Please close the end of a submersible's pontoon with a smooth fairing. The same piece serves the port bow and the starboard stern, so we need eight a year.

It continues the pontoon's skin. Positions are mm outboard, then above base: a flat top at 1248 out to (1273, 1248), a round side of 464 radius about (1031, 810), and a bottom lip that slopes up outward at 18° to (1393, 519). Straight tangents join the round side to those two corners, which are rounded to 30 mm. The inboard side is open and leans 10° from upright, its top inboard, through (1262, 880). Steel stringers offer M6 threads under the top at (1220, 1248) and above the lip at (1359, 508), both 15 mm beyond the joint.

It floods freely, so depth doesn't load it. It meets water at 2.5 knots, light knocks, strong sun, and -10 to 45 °C.

A free-flooding fairing needs stiffness and weather resistance more than strength. At eight a year I draw 8 mm ASA sheet over a plug, then trim and drill it. The sheet stretches to about 1.7 times its area, which leaves 4.7 mm on average for the 5 mm wall. ASA stands sunlight well.

The shape must come off the plug. Pulled square to the open side, which leans 10°, the flat top has 10° of draft and the lip has 8°. Two slanted facets close the end. Both fall back as they go outward, so they release as well.

The nose reaches about 225 mm beyond the joint. The facets meet in a crease rounded to 150 mm, and the edges to the skin are rounded to 14 mm, because sharp corners would thin the hot sheet. One 6.6 mm hole above, one below and one in the round side take the M6 screws.

The screws above and below aren't enough alone. They lie nearly on one line up the nose, and it could swing about that line. The tip is 210 mm away, so a knock of 50 N turns it with about 10 Nm, while friction at the two screws, with 1 kN of clamp each, holds only about 5 Nm. So the third hole goes through the round side at (1479, 930), 15 mm beyond the joint. It lies 196 mm off that line, where about 50 N at its screw stops the swing. I ask the frame's designer for a steel tab behind it, 10 mm thick and 30 mm wide, with an M6 thread square to the skin. The tab is welded to the pontoon's end rib and reaches 30 mm beyond the joint. At the thread its face lies 5.3 mm under the skin's outer face, so that its edges bear on the curved wall.

The part in CadQuery (millimetres):

```python
"""Left nose. The origin lies in the open side at the joint, at the brief's (1262, 880).
x runs along the pontoon, with the tip toward -x; y runs up the open side, and z outward."""

import math
import cadquery as cq

BEAM, FLANK_R, FLANK_Z, FLANK_TOP, FLANK_T, FLANK_EDGE = 2990, 464, 810, 1248, 5, 30
FLANK_UP, FLANK_DOWN, FLANK_LIP = 39, 36, 18         # ends of the round side, and slope of the bottom lip
FLANK_CHIN_Z, FLANK_TILT, FLANK_BASE = 519, 10, (1262, 880)
NOSE_L, NOSE_CREASE, NOSE_EDGE, NOSE_ROUND = 235, -55, 14, 150
NOSE_FACETS = [(-0.40, 0.55), (0.42, 0.80)]          # what each facet gains in reach per mm upward, and loses per mm outward
STRINGER_W = 60
STRINGER_T = 10
STRINGER_X = 1210
STRINGER_HOLE = 10
NOSE_SCREW = 15
SIDE_SCREW = 15                                      # degrees up the round side; this screw keeps the nose from swinging about the other two
CLEARANCE = {3: 3.4, 4: 4.5, 5: 5.5, 6: 6.6, 8: 9, 10: 11, 12: 13.5, 16: 17.5, 20: 22}


def sin(angle):
    return math.sin(math.radians(angle))


def cos(angle):
    return math.cos(math.radians(angle))


def tan(angle):
    return math.tan(math.radians(angle))


def polar(radius, angle, centre=(0, 0)):
    return centre[0] + radius * cos(angle), centre[1] + radius * sin(angle)


def corner_arc(corner, radius, start, end):
    """Centre, radius and end angles of the arc that rounds a corner."""
    return polar(-radius / cos((end - start) / 2), (start + end) / 2, corner), radius, start, end


FLANK_CENTRE = (BEAM / 2 - FLANK_R, FLANK_Z)
_shoulder, _bilge = polar(FLANK_R, FLANK_UP, FLANK_CENTRE), polar(FLANK_R, -FLANK_DOWN, FLANK_CENTRE)
FLANK_CREST = (_shoulder[0] - (FLANK_TOP - _shoulder[1]) * tan(FLANK_UP), FLANK_TOP)
FLANK_CHIN = (_bilge[0] - (_bilge[1] - FLANK_CHIN_Z) * tan(FLANK_DOWN), FLANK_CHIN_Z)
FLANK_ARCS = [corner_arc(FLANK_CHIN, FLANK_EDGE, FLANK_LIP - 90, -FLANK_DOWN),
              (FLANK_CENTRE, FLANK_R, -FLANK_DOWN, FLANK_UP),
              corner_arc(FLANK_CREST, FLANK_EDGE, FLANK_UP, 90)]
LIP_STRINGER = polar(FLANK_T + STRINGER_T / 2, FLANK_LIP + 90, polar(-STRINGER_W / 2 - 16, FLANK_LIP, FLANK_CHIN))
TOP_STRINGER = (STRINGER_X, FLANK_TOP - FLANK_T - STRINGER_T / 2)
PONTOON_SECTION = cq.Plane(
    origin=(0,
            FLANK_BASE[0] * sin(FLANK_TILT) - FLANK_BASE[1] * cos(FLANK_TILT),
            -FLANK_BASE[0] * cos(FLANK_TILT) - FLANK_BASE[1] * sin(FLANK_TILT)),
    xDir=(0, -sin(FLANK_TILT), cos(FLANK_TILT)),
    normal=(-1, 0, 0),
)


def screw_hole(place, normal, depth):
    """A hole that goes in from a place on the section, against the normal there."""
    start = PONTOON_SECTION.toWorldCoords((*place, NOSE_SCREW))
    end = PONTOON_SECTION.toWorldCoords((*polar(-depth, normal, place), NOSE_SCREW))
    return cq.Workplane(cq.Plane(start, (1, 0, 0), end - start)).circle(CLEARANCE[6] / 2).extrude(depth)


def flank_body(inset):
    section = (
        cq.Workplane(PONTOON_SECTION)
        .workplane(offset=-60)
        .moveTo(*polar(-inset, FLANK_LIP - 90, polar(-150, FLANK_LIP, FLANK_CHIN)))
    )
    for centre, radius, start, end in FLANK_ARCS:
        r = radius - inset
        section = (
            section.lineTo(*polar(r, start, centre))
            .threePointArc(polar(r, (start + end) / 2, centre), polar(r, end, centre))
        )
    return section.lineTo(FLANK_CREST[0] - 150, FLANK_TOP - inset).close().extrude(60 + 2 * NOSE_L)


def nose_body(inset):
    """The flank's section, closed toward -x by two facets that meet in a soft crease."""
    body = flank_body(inset)
    normals = [cq.Vector(-1, -up, out).normalized() for up, out in NOSE_FACETS]
    for normal in normals:
        origin = cq.Vector(-NOSE_L, NOSE_CREASE, 0) - normal * inset
        body = body.cut(cq.Workplane(cq.Plane(origin, normal=normal)).rect(3000, 3000).extrude(1500))
    crease = cq.selectors.ParallelDirSelector(normals[0].cross(normals[1]))
    body = body.edges(crease).fillet(NOSE_ROUND - inset)

    skin = (
        body.faces()
        .filter(lambda f: abs(f.normalAt().x) < 0.01 and f.normalAt().z > -0.5)
        .edges()
        .vals()
    )
    return (
        body.faces()
        .filter(lambda f: f.normalAt().x < -0.3)
        .edges()
        .filter(lambda e: any(e.isSame(other) for other in skin))
        .fillet(NOSE_EDGE - inset)
    )


nose = (
    nose_body(0)
    .cut(nose_body(FLANK_T))
    .intersect(
        cq.Workplane("XY")
        .box(2 * NOSE_L, BEAM, BEAM, centered=(True, True, False))
        .translate((-NOSE_L, 0, 0))
    )
)

# Where a screw bears on the top flange and on the bottom lip.
lift = STRINGER_T / 2 + FLANK_T
for centre, slope, normal in ((TOP_STRINGER, 0, 90), (LIP_STRINGER, FLANK_LIP, FLANK_LIP - 90)):
    place = polar(lift, normal, polar(STRINGER_HOLE, slope, centre))
    nose = nose.cut(screw_hole(place, normal, FLANK_T + 1))

# Where the third screw goes through the round side, from 1 mm outside the skin.
nose = nose.cut(screw_hole(polar(FLANK_R + 1, SIDE_SCREW, FLANK_CENTRE), SIDE_SCREW, FLANK_T + 2))

result = nose
```
